A toy robot's right shoulder is a hollow block in two halves, and this is the front one; 200,000 a year. From the block's centre, x points to the body, y up and z forward. The rear half meets it at z 0 with an outline of 17 × 17.6 mm, R1.7. An arm stub, 12 mm across, enters from the body 5° above the x axis. It ends in a tongue 3 thick and 10 wide, centred on z 0, with a 4.4 mm hole at the centre. A tube of 11.5 mm enters from below; its flange, a rectangle 12.8 wide in x, 13.2 deep in z and 1.4 thick, lies between y -5.7 and -7.1 and must be held. An ST2.2 × 8 screw comes from behind and seats at z -3, on a floor whose front is at z -1.5. A child may pull the hand, 28 mm below the lower opening and 13 mm forward of it, with 70 N in any direction.

The block must close round two parts and grip them, with only one screw to do it. I mould it in ABS, with 1.6 mm walls, 8.5 mm deep from the seam and R1.4 round the front.

The screw's post does three jobs. It is 5.8 mm wide down to z 1.5, where its step bears on the tongue. From there a 4.2 mm spigot passes through the tongue's hole and locates the arm. It stops at z -1.4, 0.1 mm short of the rear half's floor, so the screw clamps the tongue and not the spigot. The 1.8 mm pilot gives the screw about 6 mm of plastic.

Half openings on the seam, 12.2 and 11.7 mm, take stub and tube. Two short ribs stand 0.05 mm above the tube's flange and trap it against the bottom wall.

A 70 N pull, square to its lever of 31 mm, puts 2.2 N·m on the lower opening, whose edges are thin. There is no room for more wall, so that has to be tried on first shots.

The part in FreeCAD (millimetres):

```python
"""Right shoulder front."""

import FreeCAD as App
import Part
from FreeCAD import Vector
from math import cos, radians, sin, tan

LEFT, RIGHT, FRONT = 1, -1, 1
SIDES = (LEFT, RIGHT)
WALL = 1.6
DRAFT, RIB_DRAFT = 1, 0.5
BLOCK_SEAM = 0.1
LEAD_IN = 0.3
RUN = 0.2
PLAY = 0.1
PILOT_D = 1.8
ARM_SPLAY = 5
SHOULDER_SIZE = (17, 17.6, 17)
BLOCK_R = 1.7
BLOCK_EDGE = 1.4
ELBOW_D = 11.5
FLANGE_T = 1.4
FLANGE_SEAT = 1.7
FLANGE_RIB = (2.6, 1.4, 2.6)
TONGUE_T = 3
TONGUE_HOLE_D = 4.4
STUB_D = 12
UP = Vector(0, 0, 1)


def rounded(w, h, r=0, at=(0, 0), z=0):
    x, y = w / 2 - r, h / 2 - r
    corners = [Vector(at[0] + sx * x, at[1] + sy * y, z) for sx, sy in ((1, 1), (-1, 1), (-1, -1), (1, -1))]
    if not r:
        return Part.makePolygon(corners + corners[:1])
    arcs = [Part.makeCircle(r, c, UP, 90 * i, 90 * (i + 1)) for i, c in enumerate(corners)]
    edges = []
    for arc, following in zip(arcs, arcs[1:] + arcs[:1]):
        edges.append(arc)
        edges.append(Part.makeLine(arc.valueAt(arc.LastParameter), following.valueAt(following.FirstParameter)))
    return Part.Wire(edges)


def edges_at(piece, z):
    return [e for e in piece.Edges if abs(e.CenterOfMass.z - z) < 0.01]


def drafted(w, h, start, end, r=0, at=(0, 0), angle=DRAFT, edge=0, seam=0):
    """The rounded outline drawn from height start to end, narrowing by the draft; its far edge rounded, its near one
    chamfered."""
    inset = abs(end - start) * tan(radians(angle))
    near = rounded(w, h, r, at, start)
    far = rounded(w - 2 * inset, h - 2 * inset, r - inset if r else 0, at, end)
    prism = Part.makeLoft([near, far], True, True)
    if edge:
        prism = prism.makeFillet(edge, edges_at(prism, end))
    if seam:
        prism = prism.makeChamfer(seam, edges_at(prism, start))
    return prism


def cone(d_start, d_end, start, end):
    (low, d_low), (high, d_high) = sorted([(start, d_start), (end, d_end)])
    return Part.makeCone(d_low / 2, d_high / 2, high - low, Vector(0, 0, low))


def flared(d, length):
    return d + 2 * abs(length) * tan(radians(RIB_DRAFT))


def post(d, root, tip):
    """A drafted boss or core pin, d across at its tip."""
    return cone(flared(d, tip - root), d, root, tip)


def bore(d, mouth, floor):
    """A cored hole with its lead-in."""
    hole = Part.makeCylinder(d / 2, floor - mouth, Vector(0, 0, mouth))
    return hole.fuse(cone(d + 2 * LEAD_IN, d, mouth, mouth + LEAD_IN))


def block_half(size, way, flanges):
    """Half a hollow block, with ribs that keep a flange against its top (1) or bottom (-1) wall."""
    w, h, d = size
    rib_l, rib_t, rib_h = FLANGE_RIB
    block = drafted(w, h, 0, way * d / 2, BLOCK_R, edge=BLOCK_EDGE, seam=BLOCK_SEAM)
    block = block.cut(drafted(w - 2 * WALL, h - 2 * WALL, 0, way * (d / 2 - WALL), 0.4))
    ribs = []
    for end in flanges:
        for s in SIDES:
            at = (s * (w / 2 - WALL - rib_l / 2 + 0.3), end * (h / 2 - FLANGE_SEAT - FLANGE_T - PLAY / 2 - rib_t / 2))
            ribs.append(drafted(rib_l, rib_t, way * (d / 2 - WALL), way * (d / 2 - WALL - rib_h), at=at, angle=RIB_DRAFT))
    return block.multiFuse(ribs).removeSplitter()


def wall_hole(d, size, direction, reach=3):
    """A round opening on the seam, through the block's wall that lies in that direction (degrees from X)."""
    half = size[0 if abs(cos(radians(direction))) > 0.5 else 1] / 2
    axis = Vector(cos(radians(direction)), sin(radians(direction)), 0)
    low = half - WALL - 0.6
    return Part.makeCylinder(d / 2 + PLAY, half + reach - low, axis * low, axis)


def shoulder_holes(side):
    return [(STUB_D, 90 + side * (90 - ARM_SPLAY)), (ELBOW_D, -90)]


side = RIGHT
way = FRONT

back = SHOULDER_SIZE[2] / 2
half = block_half(SHOULDER_SIZE, way, [-1])
for d, direction in shoulder_holes(side):
    half = half.cut(wall_hole(d, SHOULDER_SIZE, direction))

# its boss passes through the stub's tongue and clamps it
half = half.multiFuse([
    post(TONGUE_HOLE_D + 1.4, back - WALL, TONGUE_T / 2),
    post(TONGUE_HOLE_D - RUN, TONGUE_T / 2, PLAY - TONGUE_T / 2),
]).removeSplitter()
half = half.cut(bore(PILOT_D, PLAY - TONGUE_T / 2, back - WALL))

result = half.removeSplitter()
Part.show(result)
```
